- Turns a truck's drive unit for steering, 90 degrees each way.
- It is clamped between a wheel gearbox below and the inner ring of a slewing bearing above. Eight M10 screws on a 184 mm circle pass through the ring and the gear into the gearbox.
- A 160 mm spigot on the gearbox centres it.
- The motor's pinion has 20 teeth of module 3, is 40 mm wide, and stands 205.5 mm from the steering axis.
- Steering torque: 900 N m continuous, 1,800 N m peak. The wheel's 20 kN also passes through the clamped faces.
- An inductive switch looks down at a radius of 160 mm and must find the straight-ahead position.
- Up to 30 mm of height is free between gearbox and bearing.
- Open, greased, cold; 300 a year.

The centre distance fixes the teeth: 2 × 205.5 / 3 − 20 = 117. The peak tooth force is 1,800 / 0.1755 = 10.3 kN. On a 24 mm face that bends the tooth root by about 10,300 / (24 × 3 × 0.44) = 325 MPa. That asks for 42CrMo4, with induction-hardened teeth against wear in the open.

The blank is laser-cut and drilled, then hobbed. Hardening moves the metal, so the bore and both faces are ground last. The faces matter most: the slewing bearing sits on one and the gearbox on the other, and a warped face would bend the bearing's ring.

The 160 mm bore fits the spigot. Eight 11 mm holes pass the screws. One 12 mm hole at a radius of 160 mm gives the switch its mark, with nothing to attach. The teeth are thinned so that the pair has 0.5 mm of backlash.

CAD program (FreeCAD, mm):

```python
"""Ring gear. Both faces are ground flat after hardening: the slewing ring sits on one and the gearbox on the other."""

import math
import FreeCAD as App
import Part
from FreeCAD import Vector

CLEAR = {3: 3.4, 4: 4.5, 5: 5.5, 6: 6.6, 8: 9, 10: 11, 12: 13.5, 16: 17.5, 20: 22}
GEAR_WIDE = 24
MODULE = 3
RING_TEETH = 117
BACKLASH = 0.5
GEAR_BORE = 160
SLEW_PCD = (184, 270)


def involute(teeth):
    """A spur gear of 20 degrees with a tooth on +x."""
    pitch = MODULE * teeth / 2
    base, root, tip = pitch * math.cos(math.radians(20)), pitch - 1.25 * MODULE, pitch + MODULE

    def roll(r):
        angle = math.acos(min(base / r, 1))
        return math.tan(angle) - angle

    def half(r):
        return (math.pi * MODULE / 2 - BACKLASH / 2) / (2 * pitch) + roll(pitch) - roll(r)

    def spot(r, k, flank):
        a = 2 * math.pi * k / teeth + flank * half(r)
        return Vector(r * math.cos(a), r * math.sin(a), 0)

    def spline(points):
        curve = Part.BSplineCurve()
        curve.interpolate(points)
        return curve.toShape()

    start = max(base, root)
    radii, edges = [start + (tip - start) * k / 5 for k in range(6)], []
    for k in range(teeth):
        if base > root:
            edges.append(Part.makeLine(spot(root, k, -1), spot(base, k, -1)))
        edges.append(spline([spot(r, k, -1) for r in radii]))
        edges.append(Part.Arc(*[spot(tip, k, flank) for flank in (-1, 0, 1)]).toShape())
        edges.append(spline([spot(r, k, 1) for r in reversed(radii)]))
        if base > root:
            edges.append(Part.makeLine(spot(base, k, 1), spot(root, k, 1)))
        edges.append(Part.Arc(spot(root, k, 1), spot(root, k + 0.5, 0), spot(root, k + 1, -1)).toShape())
    return Part.Face(Part.Wire(edges))


def holes(spots, d):
    return [Part.makeCylinder(d / 2, GEAR_WIDE + 2, spot - Vector(0, 0, 1)) for spot in spots]


def ring(pcd, count):
    angles = [2 * math.pi * k / count for k in range(count)]
    return [Vector(pcd / 2 * math.cos(a), pcd / 2 * math.sin(a), 0) for a in angles]


INNER_RING_HOLES = ring(SLEW_PCD[0], 8)

gear = involute(RING_TEETH).extrude(Vector(0, 0, GEAR_WIDE))
cutters = holes([Vector(0, 0, 0)], GEAR_BORE)
cutters += holes(INNER_RING_HOLES, CLEAR[10])
cutters += holes([Vector(0, 160, 0)], 12)  # the zero switch sees this hole

result = gear.cut(cutters)
Part.show(result)
```
